As a robot's upper arm swings, a stop block with a rubber strip passes the shoulder at 113 to 168 mm from its axis. A fixed guard has to screen that band from a fitter's hand on the motor side, over a width of at least 70 mm. The turret offers one milled land for it, facing the motor, from 97.5 to 115 mm radius and 46 mm wide, centred on the screened stretch; inside 97.5 mm the casting stands higher. The block passes 29 mm behind the land's plane. The guard should bear a push of 100 N at its outer edge, among weld spatter and dust. We build 1,500 robots a year with one guard each.

Nothing here needs depth: the land already lies in front of the block's path, so a flat plate does the job. It is laser-cut from 5052 aluminium sheet, tumbled and painted.

The plate runs from 98 to 173 mm radius, just clear of the raised casting and 5 mm past the block's outer corners. It is 80 mm wide, with 4 mm corners.

Beyond the land it stands free for 58 mm. A 100 N push at the edge bends it with 5.8 N·m, and only the 46 mm of its width that lie on the land take this up; at 3 mm thick that is 5,800/69 = 84 MPa, under half of the sheet's yield strength.

Two M5 screws, 28 mm apart at 107 mm radius, sit in the middle of the narrow land and stop the plate from turning.

CAD program (FreeCAD, mm):

```python
"""Shoulder guard."""

import FreeCAD as App
import Part
from FreeCAD import Vector

CLEARANCE = {3: 3.4, 4: 4.5, 5: 5.5, 6: 6.6, 8: 9, 10: 11, 16: 18, 20: 22}  # ISO 273


def both_sides(spots):
    return [(u, side * v) for u, v in spots for side in (1, -1)]


GUARD_SCREW = (107, 14)
GUARD_T, GUARD = 3, (98, 173, 80)  # from and to along its radius, width


def oblong(u, v, radius, thickness):
    plate = Part.makeBox(u[1] - u[0], v[1] - v[0], thickness, Vector(u[0], v[0], 0))
    corners = [e for e in plate.Edges if e.BoundBox.ZLength > thickness / 2]
    return plate.makeFillet(radius, corners)


def pierced(plate, thickness, *patterns):
    """A plate with round holes: each pattern is a diameter and its spots."""
    for d, spots in patterns:
        for u, v in spots:
            plate = plate.cut(Part.makeCylinder(d / 2, thickness + 2, Vector(u, v, -1)))
    return plate


guard = pierced(
    oblong(GUARD[:2], (-GUARD[2] / 2, GUARD[2] / 2), 4, GUARD_T),
    GUARD_T,
    (CLEARANCE[5], both_sides([GUARD_SCREW])),
)

result = guard
Part.show(result)
```
